This housing holds and cools the oil of a 21 kg hydraulic rebar bender, joins its cylinder to its motor, and supports its rear on ground 96 mm below the shaft's axis. From the cylinder's end face, along that axis, it takes a 68 mm pilot up to 23 mm, with four M5 button screws on an 85 mm circle; a 1 mm rubber gasket, 69 to 82 mm in diameter; a 5 mm oil gallery, which ends in that face 35.5 mm from the axis, 25° below level on the filler's side, and must open into the reservoir through a 6 mm notch in the pilot's side; a ring piston that seals at 66 mm and travels between 23 and 63.5 mm; the 26 mm spigot of the piston's guide tube from 60 mm; a 32 × 9 mm bearing from 72.5 mm; and at 85.5 mm the motor housing, with an 88 mm register and four M5 screws on a 96 mm circle, all screws at 45°. An M8×1 filler at 17 mm and an M5 breather at 61 mm must be reached from above, a 78 mm fan behind blows forward to remove up to 110 W on dusty sites, and 3,000 are needed yearly for five years.

Reservoir, cooler, bearing shield and rear stand meet in one place, and 15,000 pieces can carry a die. Die-cast A380 forms them together and conducts heat well.

- **Fins:** fourteen run lengthwise, out to 46.3 mm from the axis. They stand upright above and below, and level at the sides, so four slides can draw straight off them. Fourteen windows in the rear flange let the fan blow between them.
- **Screw channels:** on the diagonals the wall is flat, 37 mm from the axis. The front screws' 9.5 mm heads reach in to 42.5 − 4.75 = 37.75 mm. Behind the pilot 4 mm of wall remains.
- **Hub:** it reaches forward into the reservoir, to hold tube and bearing. Their seats and the motor's register are turned in one chucking, which keeps shaft and motor in line.
- **Legs:** two grow from the rear flange, about 90 mm apart over their feet. Pockets from behind save metal.
- **Ports:** both sit on one rib, 28° from the top.

CAD program (build123d, mm):

```python
"""Pump case. The origin lies on the shaft's axis, 119 in front of the cylinder's end face; +y runs toward the motor, +z up."""

import math
from build123d import *

AXIS_Z = 96  # the axis above the floor
PITCH = {3: 0.5, 4: 0.7, 5: 0.8, 6: 1.0, 8: 1.25, 10: 1.5}
PY = (0, 1, 0)
NY = (0, -1, 0)
NZ = (0, 0, -1)
BARREL_D = 106
FORGE_DRAFT = 5
CYLINDER_END_Y = 119
GALLERY_R = 35.5
GALLERY_ANGLE = 245
GALLERY_NOTCH = 6
PILOT_D = 68
LUG_END_Y = 141.5
FINE_THREAD = (8, 1)
MAIN_BEARING = (15, 32, 9)
GASKET_SEAT_R, GASKET_GAP = 43.3, 0.8  # a recess sets its squeeze, and the rim round it bears on the cylinder
CASE_Y, CASE_FLANGE_Y, CASE_END_Y = CYLINDER_END_Y, 195, 204.5
CASE_BORE, CASE_CORE_R, CHANNEL_R, FIN_R, CASE_LUG_T, CASE_SCREW_R, CASE_HOLE = 66, 39, 37, 46.3, 4.5, 42.5, 5.3
TOP_FINS, SIDE_FINS = [(-5.7, 2.8), (5.7, 2.8)], [(-22.3, 4.2), (-11.3, 2.8), (0, 2.8), (11.3, 2.8), (22.3, 4.2)]  # offset, thickness at the tip
CASE_RIB = [(15.1, 32.7), (26, 33.4, 1), (28.2, 35.6, 1), (15.6, 42.4, 1)]
AIR_WAY_R, TOP_AIR_WAYS, SIDE_AIR_WAYS = (39.8, 44.9), [(-11.4, 5.8), (0, 6.2), (11.4, 5.8)], [(-16.4, 5.2), (-5.6, 6.2), (5.6, 6.2), (16.4, 5.2)]  # through the rear flange: offset, width
RIB_ANGLE, RIB_R, FILLER_Y, BREATHER_Y = -28, 44.4, 136, 180
RIB_PORTS = [(FILLER_Y, *FINE_THREAD, 13), (BREATHER_Y, 5, PITCH[5], 10)]  # y, thread, pitch, spot face
CORNERS = (45, 135, 225, 315)
COLLAR_R, EAR_SQUARE, EAR_R, EAR_BLEND, MOTOR_SCREW_R = 47.7, 85, 14, 5, 48
EAR_LEAD = (3.6, 7.5)  # cored for the tap drill: diameter, depth
LEG = [(16.5, -40, 0), (27.3, -AXIS_Z, 2), (45, -AXIS_Z, 2), (35.3, -36, 0)]
LEG_POCKETS = [([(24.7, -64, 2), (30, -92, 2), (40.7, -92, 2), (36.2, -64, 2)], 6),
               ([(22, -43.5, 2), (27, -70, 2), (36, -70, 2), (31.5, -39, 2)], 3.8)]  # outline and depth, less at the root
CAST_STOCK, CAST_DRAFT, CAST_R, FIN_ROOT_R, CAST_EDGE = 0.5, 1.5, 0.8, 1.2, 0.6
REGISTER_R, REGISTER_H, CASE_WALL_Y, HUB_Y, HUB_R, CASE_NOTCH_H = 44, 2, 198, 179, 20, 4
CASE_FLOOR_Y = CASE_END_Y - REGISTER_H - 0.7  # of the hollow toward the fan
HUB_BORE_D = 26
MAIN_BEARING_Y = 191.5
MAIN_BACK_Y = MAIN_BEARING_Y + MAIN_BEARING[2]
BORE_CLIP_GROOVE = (33.7, MAIN_BACK_Y, 1.3)
SCREEN_T = 0.5
TUBE_Y = LUG_END_Y + SCREEN_T + 0.2
RESERVOIR_BORE = [(GASKET_SEAT_R, CASE_Y), (GASKET_SEAT_R, CASE_Y + GASKET_GAP), (PILOT_D / 2 + 0.5, CASE_Y + GASKET_GAP), (PILOT_D / 2, CASE_Y + GASKET_GAP + 1), (PILOT_D / 2, TUBE_Y),
                  (CASE_BORE / 2, TUBE_Y + 3), (CASE_BORE / 2, HUB_Y + 4.3), (CASE_BORE / 2 - 1.3, HUB_Y + 5.8)]
MAIN_SEAT_R = MAIN_BEARING[1] / 2 - 0.01  # N7 for the 6002
HUB_BORE = [(HUB_BORE_D / 2, HUB_Y - 1), (HUB_BORE_D / 2, MAIN_BEARING_Y - 0.8), (HUB_BORE_D / 2 + 0.3, MAIN_BEARING_Y), (MAIN_SEAT_R, MAIN_BEARING_Y),
            (MAIN_SEAT_R, CASE_END_Y - 0.5), (MAIN_SEAT_R + 0.5, CASE_END_Y)]
HUB_FACE = [(HUB_R, HUB_Y), (HUB_BORE_D / 2 + 0.4, HUB_Y), (HUB_BORE_D / 2 - 0.2, HUB_Y + 1.5)]  # with the lead-in for the tube's O-ring


def polar(r, angle, y):
    """The point r from the axis, at an angle from the top toward +x."""
    return Vector(r * math.sin(math.radians(angle)), y, r * math.cos(math.radians(angle)))


def across(y):
    """The plane square to the axis at y; its sketch coordinates are x and z."""
    return Plane.XZ.offset(-y)


def outline(corners, plane=Plane.XY):
    """The face within corners (u, v) or (u, v, radius)."""
    points, ends, arcs = [Vector(c[0], c[1]) for c in corners], [], []
    for k, (corner, p) in enumerate(zip(corners, points)):
        radius = corner[2] if len(corner) > 2 else 0
        back, on = (points[k - 1] - p).normalized(), (points[(k + 1) % len(points)] - p).normalized()
        half = math.acos(max(-1, min(1, back.dot(on)))) / 2
        ends.append((p + back * (radius / math.tan(half)), p + on * (radius / math.tan(half))))
        arcs.append([Edge.make_three_point_arc(ends[k][0], p + (back + on).normalized() * (radius / math.sin(half) - radius), ends[k][1])] if radius else [])
    edges = [e for k in range(len(points)) for e in (*arcs[k], Edge.make_line(ends[k][1], ends[(k + 1) % len(points)][0]))]
    face = Face(Wire(edges))
    return plane * (face if face.normal_at().Z > 0 else -face)


def turn_y(profile, mode=Mode.ADD):
    """Revolves a half section (r, y) about the machine's axis."""
    revolve(outline(profile), Axis.Y, mode=mode)


def band(inner_d, outer_d, start, length):
    """The half section of a plain ring."""
    return [(inner_d / 2, start), (outer_d / 2, start), (outer_d / 2, start + length), (inner_d / 2, start + length)]


def to_axis(profile, bore_d=0):
    """The half section between a turned profile and the axis, or a plain bore."""
    return [(bore_d / 2, profile[0][1]), *profile, (bore_d / 2, profile[-1][1])]


def boss(at, along, d, length, draft=0, mode=Mode.ADD):
    """A round boss from a point; with draft it narrows on its way."""
    plane = Plane(Vector(at), z_dir=along)
    tip = d / 2 - length * math.tan(math.radians(draft))
    add(Solid.make_cone(d / 2, tip, length, plane) if draft else Solid.make_cylinder(d / 2, length, plane), mode=mode)


def lean(height, draft=FORGE_DRAFT):
    return height * math.tan(math.radians(draft))


def sharp_edges(part, way):
    """The edges of a solid at which its faces turn outward (way 1) or inward (-1)."""
    sides, found = {}, []
    for face in part.faces():
        for edge in face.edges():
            sides.setdefault(edge, []).append(face)
    for edge, faces in sides.items():
        if len(faces) == 2:
            a, b = (face.normal_at(edge @ 0.5) for face in faces)
            if a.dot(b) < 0.98 and way * a.cross(b).dot(edge % 0.5) > 0:
                found.append(edge)
    return found


def ridges(part):
    return sharp_edges(part, 1)


def creases(part):
    return sharp_edges(part, -1)


GALLERY_MOUTH = polar(GALLERY_R - 0.8, GALLERY_ANGLE, 0)
CASE_WAIST = [(r, y + way * lean(r - CASE_CORE_R, 1))  # the half section between the case's flanges, which the die's slides form
              for y, way in ((CASE_Y + CASE_LUG_T, -1), (CASE_FLANGE_Y, 1)) for r in (2 * AXIS_Z, CHANNEL_R - 1.5)[::way]]
PORT_LEADS = [(polar(RIB_R + 1, RIB_ANGLE + d / 4, y), d / 2, 0.7 * d) for y, d, *_ in RIB_PORTS]  # cast from above: where, diameter, depth


def collar_outline(y, less=0):
    """The round flange with four ears that pump case and motor housing share."""
    with BuildSketch(across(y)) as flange:
        Circle(COLLAR_R - less)
        RectangleRounded(EAR_SQUARE - 2 * less, EAR_SQUARE - 2 * less, EAR_R - less)
        fillet([v for v in flange.vertices() if abs(math.hypot(v.X, v.Y) - COLLAR_R + less) < 0.01 and abs(v.Y) > 1], EAR_BLEND + less)
    return flange.sketch


def case_section():
    """The reservoir's wall with its upright and level fins and four flat ribs; beside each rib lies the channel of a screw."""
    with BuildSketch() as section:
        Rectangle(2 * CHANNEL_R, 2 * CHANNEL_R, rotation=45)
        Rectangle(2 * FIN_R, 2 * SIDE_FINS[-1][0])
        Circle(CASE_CORE_R, mode=Mode.INTERSECT)
        for group, turns in ((TOP_FINS, (0, 180)), (SIDE_FINS, (90, 270))):
            for at, t in group:
                tip, root = math.sqrt(FIN_R ** 2 - at ** 2), math.sqrt((CASE_CORE_R - 5) ** 2 - at ** 2)
                fin = outline([(at - t / 2 - 0.5, root), (at + t / 2 + 0.5, root), (at + t / 2, tip, 0.45 * t), (at - t / 2, tip, 0.45 * t)])
                add([fin.rotate(Axis.Z, turn) for turn in turns])
        add([outline([(sx * x, sz * z, *r) for x, z, *r in CASE_RIB]) for sx in (-1, 1) for sz in (-1, 1)])
        fillet([v for v in section.vertices() if math.hypot(v.X, v.Y) < CASE_CORE_R + 0.1], FIN_ROOT_R)
    return section.face()


def air_ways():
    """The fan blows through the rear flange and along the fins."""
    with BuildPart() as ways:
        with BuildSketch(across(CASE_END_Y + CAST_STOCK)) as windows:
            for group, turn in ((TOP_AIR_WAYS, 0), (SIDE_AIR_WAYS, 90)):
                add([outline(band(2 * at - width, 2 * at + width, -COLLAR_R, 2 * COLLAR_R)) for at, width in group], rotation=turn)
            Circle(AIR_WAY_R[1], mode=Mode.INTERSECT)
            Circle(AIR_WAY_R[0], mode=Mode.SUBTRACT)
            fillet(windows.vertices(), FIN_ROOT_R)
        extrude(amount=CASE_END_Y + 2 * CAST_STOCK - CASE_FLANGE_Y, taper=CAST_DRAFT)
    return ways.part


def case_casting():
    """Die casting: the finned reservoir, which is also the motor's front shield, with the two rear legs."""
    front, back = CASE_Y - CAST_STOCK, CASE_END_Y + CAST_STOCK
    with BuildPart() as casting:
        start = CASE_FLANGE_Y - 0.1
        extrude(collar_outline(back), back - start, taper=-CAST_DRAFT)
        for side in (-1, 1):
            extrude(outline([(side * x, z, r) for x, z, r in LEG], across(start)), back - start, dir=PY, taper=CAST_DRAFT)
        fillet(creases(casting.part), FIN_ROOT_R)
        boss((0, CASE_Y + CASE_LUG_T + 0.1, 0), NY, 2 * (COLLAR_R + CAST_STOCK), CASE_Y + CASE_LUG_T + 0.1 - front, CAST_DRAFT)
        turn_y(CASE_WAIST, Mode.SUBTRACT)
        extrude(across(CASE_Y) * case_section(), CASE_FLANGE_Y + 1 - CASE_Y, dir=PY)
        fillet(creases(casting.part), CAST_EDGE)
        chamfer([e for e in ridges(casting.part) if HUB_Y < e.center().Y < CASE_WALL_Y], CAST_EDGE)
        for y, d, *_ in RIB_PORTS:
            boss(polar(RIB_R + CAST_STOCK, RIB_ANGLE, y), polar(-1, RIB_ANGLE, 0), d + 3.8, RIB_R - CHANNEL_R + 1)
        # cored out: reservoir and hub, the hollow toward the fan, the backs of the legs, and leads for ports and screws
        mouth, hub, seat = PILOT_D / 2 - CAST_STOCK, HUB_BORE_D / 2 - CAST_STOCK, MAIN_SEAT_R - CAST_STOCK
        turn_y(to_axis([(mouth + 0.2, front), (mouth - 0.3, TUBE_Y - 1), (mouth - 0.8, TUBE_Y + 2), (mouth - 1.8, CASE_WALL_Y, 2), (HUB_R + 0.5, CASE_WALL_Y, 2),
                        (HUB_R - 3, HUB_Y - CAST_STOCK), (hub - 0.3, HUB_Y - CAST_STOCK), (hub + 0.2, MAIN_BEARING_Y + CAST_STOCK), (seat - 0.2, MAIN_BEARING_Y + CAST_STOCK, 0.8),
                        (seat + 0.2, back)]), Mode.SUBTRACT)
        turn_y([(HUB_R, back), (HUB_R + 0.3, CASE_FLOOR_Y, 1), (REGISTER_R - CAST_STOCK - 0.2, CASE_FLOOR_Y, CAST_R), (REGISTER_R - CAST_STOCK + 0.1, back)], Mode.SUBTRACT)
        for corners, depth in LEG_POCKETS:
            with BuildPart(mode=Mode.SUBTRACT) as pockets:
                extrude(outline(corners, across(back)), depth, taper=4)
                fillet(pockets.edges().group_by(Axis.Y)[0], CAST_R)
                mirror(about=Plane.YZ)
        with BuildPart(mode=Mode.SUBTRACT):
            add(air_ways())
            for start, d, depth in PORT_LEADS:
                boss(start, NZ, d, depth, 4)
            for angle in CORNERS:
                boss(polar(MOTOR_SCREW_R, angle, back), NY, *EAR_LEAD, 3.5)
    return casting.part


rib_way = polar(1, RIB_ANGLE, 0)
with BuildPart() as case:
    add(case_casting())
    # turned from the front and from the back
    turn_y([(0, CASE_Y - 1), (BARREL_D / 2, CASE_Y - 1), (BARREL_D / 2, CASE_Y + CASE_LUG_T + 1), (COLLAR_R, CASE_Y + CASE_LUG_T + 1), (COLLAR_R, CASE_Y), *RESERVOIR_BORE,
            *HUB_FACE, (0, HUB_FACE[-1][1])], Mode.SUBTRACT)
    turn_y([(0, HUB_BORE[0][1]), *HUB_BORE, (REGISTER_R - 2, CASE_END_Y), (REGISTER_R - 2, CASE_END_Y - REGISTER_H), (REGISTER_R, CASE_END_Y - REGISTER_H), (REGISTER_R, CASE_END_Y),
            (2 * AXIS_Z, CASE_END_Y), (2 * AXIS_Z, CASE_END_Y + 1), (0, CASE_END_Y + 1)], Mode.SUBTRACT)
    turn_y(band(0, *BORE_CLIP_GROOVE), Mode.SUBTRACT)
    with BuildPart(mode=Mode.SUBTRACT):
        boss(GALLERY_MOUTH + (0, CASE_Y, 0), PY, GALLERY_NOTCH, CASE_NOTCH_H)
        for angle in CORNERS:
            boss(polar(CASE_SCREW_R, angle, CASE_Y), PY, CASE_HOLE, CASE_LUG_T + 1)
            boss(polar(MOTOR_SCREW_R, angle, CASE_FLANGE_Y), PY, 5, CASE_END_Y - CASE_FLANGE_Y)
        for y, d, _, seat in RIB_PORTS:
            boss(polar(RIB_R, RIB_ANGLE, y), rib_way, seat, 3)
            boss(polar(RIB_R, RIB_ANGLE, y), -rib_way, d, RIB_R - CASE_BORE / 2 + 2)

result = case.part
```
